Two thin hull shells of an outdoor aircraft meet edge to edge on a horizontal seam. A backing piece behind the seam, between each pair of arm bosses, must line the edges up and keep rain out. Datum: hull axis and seam plane, mm.
- Inside of the hull at the seam: radius 221.5. Above, it follows an arc of 22.2, centred at radius 199.3 and 1.3 below the plane; below, an arc of 24.8, centred at 196.7 and 1.4 above.
- Bosses: centre lines 60° apart. Inside diameter 24.8 at 262.5 from the hull axis, widening inward by 11° a side. The corner into the hull is rounded by 7.8.
- A 26 diameter metal nose lies on each boss's centre line out to 248; a bonded collar fills the boss beyond.
- The seam is backed all the way to the collars.
- Sun moves the shells slightly.
- 240 a year.

The strip has to follow a double curve and then turn out into two cones. Powder-printed PA12 makes that in one piece without a tool.

The main band is 14 mm high, so each shell gets a 7 mm lap, and 3 mm thick. It spans 43° and stops before the rounded corners at the bosses. A 0.15 mm gap between band and shells leaves room for elastic adhesive.

Thinner tails carry on along the boss walls, 6 mm high and 1 mm thick. Their sides are upright and the walls are curved, so the gap is 0.25 mm at their edges but 0.5 to 0.6 mm at the seam: they need a thicker bead of adhesive than the band, or rain gets past. They can't be as thick as the band: near the collar only about 2.3 mm is free between boss and metal nose. They end at 247.5 mm, 0.5 mm short of the collar, so the strip never holds the shells off their seat.

The part in build123d (millimetres):

```python
"""Seam strip. Laps the seam from inside, between two bosses; its tails run along their flanks up to the collars."""

import math
from build123d import *

ARMS = 6
SECTOR = 360 // ARMS
GLUE = 0.15  # bond line
SHELL_WALL = 1.8
DOME = (0, [(1100, 6), (215, 34), (24, 87)])  # radius of the flat, then arcs outward: radius, slope at its end
BELLY = (80, [(250, 31.5), (26.6, 87)])  # its flat is the payload face
BOSS_END, BOSS_D, BOSS_TAPER, BOSS_ROOT, BOSS_BLEND = 262.5, 28.5, 11, 195, 6
STRIP_H, STRIP_T, STRIP_SPAN, STRIP_TAIL_H, STRIP_TAIL_T = 14, 3, 43, 6, 1  # seam strips
COLLAR_AT = 212
COLLAR_TAIL = 36


def sin(a):
    return math.sin(math.radians(a))


def cos(a):
    return math.cos(math.radians(a))


def tan(a):
    return math.tan(math.radians(a))


def turned_by(angle, x, y):
    return x * cos(angle) - y * sin(angle), x * sin(angle) + y * cos(angle)


def hollow_corners(builder):
    """The corners that point inward, on the outline of a sketch that is being built."""
    face = builder.faces()[0]
    around = lambda v: sum(face.is_inside((v.X + 0.3 * cos(a), v.Y + 0.3 * sin(a), 0)) for a in range(5, 360, 10))
    return [v for v in face.outer_wire().vertices() if around(v) > 19]


def tangent_arcs(arcs, flat=0, inset=0):
    """Arcs that run on from each other, from a crown at depth 0: centre as (r, depth), radius, first and last slope."""
    r, depth, first, out = flat, 0, 0, []
    for radius, last in arcs:
        centre = (r - radius * sin(first), depth + radius * cos(first))
        out.append((centre, radius - inset, first, last))
        r, depth, first = centre[0] + radius * sin(last), centre[1] - radius * cos(last), last
    return out


def on_arc(arc, slope):
    (r, depth), radius = arc[:2]
    return r + radius * sin(slope), depth - radius * cos(slope)


def lens_depth(shape):
    last = tangent_arcs(shape[1], shape[0])[-1]
    return on_arc(last, last[3])[1]


def lens_section(shape, inset=0):
    """Half of the section of a half lens, dome up, its seam on y = 0."""
    height, arcs = lens_depth(shape), tangent_arcs(shape[1], shape[0], inset)
    centre, radius, first, _ = arcs[-1]
    arcs[-1] = (centre, radius, first, math.degrees(math.acos((centre[1] - height) / radius)))
    points = [[(r, height - depth) for r, depth in (on_arc(arc, t) for t in (arc[2], (arc[2] + arc[3]) / 2, arc[3]))] for arc in arcs]
    with BuildSketch(mode=Mode.PRIVATE) as section:
        with BuildLine():
            for three in points:
                ThreePointArc(*three)
            Polyline(points[-1][-1], (0, 0), (0, height - inset), *([points[0][0]] if shape[0] else []))
        make_face()
    return section.sketch


def boss_radius(at, inset=0):
    return BOSS_D / 2 + (BOSS_END - at) * tan(BOSS_TAPER) - inset / cos(BOSS_TAPER)


def seam_outline(inset):
    """The inside of the body with the two bosses beside +x, level with the edges of a seam strip's tails."""
    z = STRIP_TAIL_H / 2
    (r, depth), radius = tangent_arcs(DOME[1], DOME[0], inset)[-1][:2]
    flank = [(at, math.sqrt(boss_radius(at, inset) ** 2 - z**2)) for at in (BOSS_ROOT, BOSS_END)]
    with BuildSketch(mode=Mode.PRIVATE) as inside:
        Circle(r + math.sqrt(radius**2 - (depth - lens_depth(DOME) + z) ** 2))
        for side in (1, -1):
            Polygon(*[turned_by(side * SECTOR / 2, x, y) for x, y in [(x, -y) for x, y in flank] + flank[::-1]], align=None)
        fillet(hollow_corners(inside), BOSS_BLEND + inset)
    return inside.sketch


inset, end = SHELL_WALL + GLUE, COLLAR_AT + COLLAR_TAIL - 0.5
with BuildPart() as strip:
    with BuildSketch(Plane.XZ.rotated((0, 0, -STRIP_SPAN / 2))):
        for depth, mode in ((inset, Mode.ADD), (inset + STRIP_T, Mode.SUBTRACT)):
            add(lens_section(DOME, depth), mode=mode)
            add(lens_section(BELLY, depth).mirror(Plane.XZ), mode=mode)
        Rectangle(2 * BOSS_END, STRIP_H, mode=Mode.INTERSECT)
    revolve(axis=Axis.Z, revolution_arc=STRIP_SPAN)
    with BuildSketch():
        add(seam_outline(inset + 0.1))
        add(seam_outline(inset + 0.1 + STRIP_TAIL_T), mode=Mode.SUBTRACT)
        Polygon((0, 0), turned_by(-SECTOR / 2, end, 0), (end / cos(SECTOR / 2), 0), turned_by(SECTOR / 2, end, 0), align=None, mode=Mode.INTERSECT)
    extrude(amount=STRIP_TAIL_H / 2, both=True)

result = strip.part
```
